Job: the upright hinge pin of a lander's leg, which also clamps the hinge once the leg is set. Heights are from the hinge's mid-plane, in mm.

- Upper ear: an opening from 24.2 to 37, round 31 with two flats 26 apart, their corners rounded to 5.5. The pin goes in here and must not turn in it.
- Two bronze bearings, bore 15.975, between +24 and −24. The upper one's flange, 32 across with a 0.6 chamfer at the bore, takes the clamp force at +24.
- Lower ear: a hole of 16 from −24 to −30, then 10.5 right through.
- An M10 × 30 countersunk screw enters from below, flush at −37, and pulls with 27 kN.
- The leg puts 500 N m of tilt on the hinge.

Needed: four a year. Used dry, indoors and in a yard.

One screw has to draw the pin down until its head presses on the upper bearing, so the pin must never bottom first. Its shank is 53 mm long and ends 1 mm above the floor of the lower hole.

The shank is 15.93 mm across, which slides in the bearings. The head is 30.93 mm with flats 25.93 apart, 0.07 smaller than its opening, so it drops in but cannot turn. It is 12.5 mm high and stays 0.5 below the ear's top.

The thread is 26 mm deep from the small end, and the screw engages 22 of that. Round the thread, π/4 × (15.93² − 10²) = 121 mm² of steel carries 27 kN at 224 MPa. The tilt adds bending, so I use 420 stainless, turned, hardened and ground where it fits. The 0.4 mm radius under the head eases that corner and clears the bearing's chamfer.

The part in build123d (millimetres):

```python
"""Swing pin."""

from functools import cache
from build123d import *

TAP_DRILL = {4: 3.3, 5: 4.2, 6: 5, 8: 6.8, 10: 8.5}
LEAD_IN = 0.5
PIN_D, PIN_PLAY, PIN_ROOT, CLAMP, CLAMP_THREAD = 16, 0.07, 0.4, 10, 26  # pressing closes a bush by 0.025
PIN_HEAD, HEAD_FLATS, HEAD_CORNER, HEAD_EDGE = 31, 26, 5.5, 0.3
PIN_GAP = 1
EAR_IN, EAR_OUT, EAR_PILOT = 24, 37, 6


def head_section(play=0):
    """A pin's head, or without play its seat: round, with two flats that face along y."""
    with BuildSketch() as section:
        Circle((PIN_HEAD - play) / 2)
        Rectangle(2 * PIN_HEAD, HEAD_FLATS - play, mode=Mode.INTERSECT)
        fillet([v for v in section.vertices() if abs(v.Y) > 1], HEAD_CORNER - play / 2)
    return section.sketch


SWING_PIN = (EAR_OUT - EAR_IN - LEAD_IN, 2 * EAR_IN + EAR_PILOT - PIN_GAP)  # length of head and shank


def pin_outline(head, shank):
    """From the small end up; z = 0 is under the head."""
    r, big = (PIN_D - PIN_PLAY) / 2, (PIN_HEAD - PIN_PLAY) / 2
    return [(r - LEAD_IN, -shank), (r, LEAD_IN - shank), (r, 0), (big - HEAD_EDGE, 0), (big, HEAD_EDGE), (big, head - LEAD_IN), (big - LEAD_IN, head)]


@cache
def make_swing_pin():
    section, (head, shank) = head_section(PIN_PLAY), SWING_PIN
    with BuildPart() as pin:
        with BuildSketch(Plane.XZ) as half:
            Polygon((0, -shank), *pin_outline(head, shank), (0, head), align=None)
            fillet(half.vertices().sort_by_distance((PIN_D / 2, 0, 0))[0], PIN_ROOT)
        revolve(axis=Axis.Z)
        extrude(section, amount=head + shank, both=True, mode=Mode.INTERSECT)
        Hole(TAP_DRILL[CLAMP] / 2)
        with Locations((0, 0, -shank)):
            Cylinder(CLAMP / 2, 2 * CLAMP_THREAD, mode=Mode.SUBTRACT)
    return pin.part


result = make_swing_pin()
```
